Please design the toothed wheel of the last compound gear in a small servo.

It is driven by a steel pinion of 12 teeth, module 0.4, 20°, profile shift +0.35, whose axis is 10.0 mm away. It passes its torque to its own pinion through a round seat of 5.025 mm diameter, which is hollow with a 3.1 mm bore. At the servo's stall that torque is 1.38 N m; the speed is up to 146 rpm. The wheel turns between two walls 2.9 mm apart and must not rub on either; plain hubs at the pinion's two ends take the thrust and leave the gear 0.1 mm of float each way from the middle. The output shaft, 8.8 mm thick, stands 12.5 mm from the wheel's axis. Grease lubricated, closed case. Backlash here shows at the arm's fingertips. 3,000 a year.

The centre distance fixes the teeth: 2 × 10 / 0.4 − 12 = 38. A shift of −0.35 balances the pinion's, so the pair runs at its standard distance. The tip circle is then 15.7 mm and clears the output shaft by 0.24 mm.

At stall the teeth carry 1.38 N m / 7.6 mm = 182 N. Over a 2.2 mm face that is 182 / (2.2 × 0.4) = 207 MPa, and a tooth form factor of about 2.7 makes it some 560 MPa at the root. Brass would yield, so the wheel is 16MnCr5, turned, hobbed, case-hardened and ground.

The 2.2 mm face leaves 0.35 mm to each wall, and 0.25 mm at the end of the float. The bore is 5 mm: pressed on the 5.025 mm seat it needs no key, for which the thin pinion has no room. Each tooth is thinned by only 0.006 mm, to keep backlash small. The wheel is a plain disc without a hub.

CAD program (CadQuery, mm):

```python
"""Fourth wheel."""

import math
import cadquery as cq

SHIFT = 0.35
BACKLASH = 0.006  # off the thickness of each tooth, on wheel and pinion alike
THIRD = 0.4
FOURTH_TEETH = 38


def step(start, length, angle):
    return (start[0] + length * math.cos(math.radians(angle)), start[1] + length * math.sin(math.radians(angle)))


FOURTH_FACE = 2.2
FOURTH_BORE = 5


def tip_radius(module, teeth, shift):
    return module * (teeth / 2 + 1 + shift)


def gear_outline(module, teeth, shift):
    """Involute teeth, 20 degrees, the first on +x."""
    pressure = math.radians(20)
    base, tip = module * teeth / 2 * math.cos(pressure), tip_radius(module, teeth, shift)
    root = tip - 2.25 * module
    low, foot = max(base, root + 0.2 * module), math.degrees(0.08 * module / root)  # the tooth widens under its flank
    middle = (low + tip) / 2

    def flank(r):
        roll = math.acos(min(base / r, 1))
        return math.degrees((math.pi / 2 + 2 * shift * math.tan(pressure) - BACKLASH / module) / teeth + math.tan(pressure) - pressure - math.tan(roll) + roll)

    outline = cq.Workplane("XY")
    for k in range(teeth):
        mid = k * 360 / teeth
        start = step((0, 0), root, mid - flank(low) - foot)
        outline = outline.lineTo(*start) if k else outline.moveTo(*start)
        outline = (
            outline.lineTo(*step((0, 0), low, mid - flank(low)))
            .threePointArc(step((0, 0), middle, mid - flank(middle)), step((0, 0), tip, mid - flank(tip)))
            .lineTo(*step((0, 0), tip, mid + flank(tip)))
            .threePointArc(step((0, 0), middle, mid + flank(middle)), step((0, 0), low, mid + flank(low)))
            .lineTo(*step((0, 0), root, mid + flank(low) + foot))
        )
    return outline.close()


module = THIRD
teeth = FOURTH_TEETH
face = FOURTH_FACE
bore = FOURTH_BORE

result = (
    gear_outline(module, teeth, -SHIFT)
    .extrude(face)
    .faces(">Z")
    .workplane(origin=(0, 0, face))
    .hole(bore)
)
```
